Fixed to a rocking hand lever, this bar presses the edge of an upright glass sandwich 120 mm high with 29 N. Taking the lever's upright pin as datum, the glass begins 7 mm to the left, seen from outside; its face lies 12.4 mm inward at the lever's mid-height, leans away by 0.6 degrees towards the top, and runs from 83 mm below to 37 mm above, with solid backing from 7.5 to 22 mm to the side. The lever offers two 2.9 mm screws, 17.5 mm to the side and 15 mm above and below, on a plane 3.5 mm inward; on that plane its rim also backs the bar, as far as 25 mm above and below. Opened and slid up 2 mm, the bar must stay open by resting against five fixed teeth, 2.5 mm high at 5 mm pitch, centred from 7.5 mm below to 12.5 mm above the shut lever's mid-height. They lie 7.3 to 10.3 mm inward and start 1 mm beside the pin; their slanted tips, 5.2 to 6.1 mm beside it, meet the bar at 16 degrees open. Shut, it passes between them. Yearly need: 4,000.

Pressure belongs over the sandwich's solid backing, so a narrow spine, 2 mm wide, touches the glass 12 mm from the pin. Its edge follows the 0.6 degree lean and so meets the glass along the height, not at one end. The top 6 mm slopes back as a lead-in for the glass.

The bar is 117 mm long, nearly the full glass, and moulded in polycarbonate. A 2.5 mm plate carries the spine, an edge rail and cross ribs 1.5 mm thick. Spine and rail run lengthwise and stiffen the long ends beyond the two screws without a thick section; the ribs stiffen the plate only across. The lower end, 57 mm past the lever's rim, still yields: spread evenly, the 29 N (0.26 N/mm) would bend it back by a good 0.5 mm, at 2,350 MPa and 280 mm⁴. Most of the force therefore lands over the lever's height, and little at the foot.

The ribs repeat at 5 mm, the pitch of the fixed teeth. Shut, the 1.5 mm ribs lie in the 2.5 mm gaps between teeth; raised 2 mm, they meet the teeth end on and hold the bar open. The five ribs that do this are 1.5 mm deeper at their outer ends. The lean and the lead-in give the bar a top and a bottom, so it is handed.

CAD program (CadQuery, mm):

```python
"""Right pressure bar. A ribbed bar whose spine presses the glass over its solid backing.

The origin is on the pin's axis at the lever's mid-height; x points away from the glass, y outward.
Hand 1 is the left bar, upright. Hand -1, built here, is its mirror image and comes out upside down: its lead-in is at z = -35.
"""

from math import radians, tan
import cadquery as cq

DRAFT, LEAN = 1, 0.6  # degrees; the glass leans inward towards its top
THIN = 2.5
SIDES = (1, -1)
FACE_W = 27
REST_H = 7
GLASS_T = 3
GEL_T = 1
STACK = 2 * GLASS_T + GEL_T
PIVOT_W = 45.5
PIVOT_H = 90
BACK = -3.5
BAR_IN, BAR_OUT, BAR_LOW, BAR_TOP, BAR_BACK, SPINE, BAR_PITCH = -24, -4, -82, 35, -10, -12, 5
SCREW_AT, SCREW_SPAN = -17.5, 30
CATCHES = 5
CATCH_OUT = -3
CATCH_BACK = -11.5
BAR_RIB = 1.5


def slope(angle):
    return tan(radians(angle))


def face_w(h):
    """How far the face behind the glass stands from the apparatus's middle plane, at height h; the pin is at PIVOT_W, the lever's mid-height at PIVOT_H."""
    return FACE_W - (h - REST_H) * slope(LEAN)


def span(y, x0, x1, z0, z1):
    """A rectangle by its edges, on the plane at y that faces inward."""
    return cq.Workplane("XZ", origin=(0, y, 0)).center((x0 + x1) / 2, (z0 + z1) / 2).rect(x1 - x0, z1 - z0)


hand = -1


def glass(z):
    return face_w(PIVOT_H + z) + STACK - PIVOT_W


plate = BACK - THIN

# the spine follows the lean of the glass, under a lead-in
profile = (
    cq.Workplane("YZ")
    .polyline([
        (0, BAR_LOW),
        (0, BAR_TOP),
        (BAR_BACK - 0.5, BAR_TOP),
        (glass(BAR_TOP - 6), BAR_TOP - 6),
        (glass(BAR_LOW), BAR_LOW),
    ])
    .close()
    .extrude(-BAR_IN, both=True)
)
spine = span(plate, SPINE - 1, SPINE + 1, BAR_LOW, BAR_TOP).extrude(8, taper=LEAN).intersect(profile)

base = (
    span(BACK, BAR_IN, BAR_OUT, BAR_LOW, BAR_TOP)
    .extrude(THIN)
    .union(span(BACK, BAR_IN, CATCH_OUT, -CATCHES * BAR_PITCH / 2, CATCHES * BAR_PITCH / 2).extrude(THIN))
    .cut(
        cq.Workplane("XZ", origin=(0, BACK, 0))
        .pushPoints([(SCREW_AT, k * SCREW_SPAN / 2) for k in SIDES])
        .circle(1.6)
        .extrude(THIN)
    )
)

depth = plate - BAR_BACK
low_rail = span(plate, BAR_OUT - 2, BAR_OUT, BAR_LOW, BAR_PITCH - SCREW_SPAN / 2).extrude(depth, taper=DRAFT)
top_rail = span(plate, BAR_OUT - 2, BAR_OUT, SCREW_SPAN / 2, BAR_TOP).extrude(depth, taper=DRAFT)
ribs = (
    cq.Workplane("XZ", origin=(0, plate, 0))
    .pushPoints([
        ((BAR_IN + BAR_OUT) / 2, z)
        for z in range(BAR_LOW + 2, BAR_TOP, BAR_PITCH)
        if abs(z) != SCREW_SPAN / 2
    ])
    .rect(BAR_OUT - BAR_IN, BAR_RIB)
    .extrude(depth, taper=DRAFT)
)

# deeper rib ends catch on the fixed teeth
catches = (
    cq.Workplane("XZ", origin=(0, plate, 0))
    .center(CATCH_OUT - 2, 0)
    .rarray(1, BAR_PITCH, 1, CATCHES)
    .rect(4, BAR_RIB)
    .extrude(plate - CATCH_BACK, taper=DRAFT)
)

bar = base.union(spine).union(low_rail).union(top_rail).union(ribs).union(catches)

result = bar if hand > 0 else bar.mirror("XY")
```
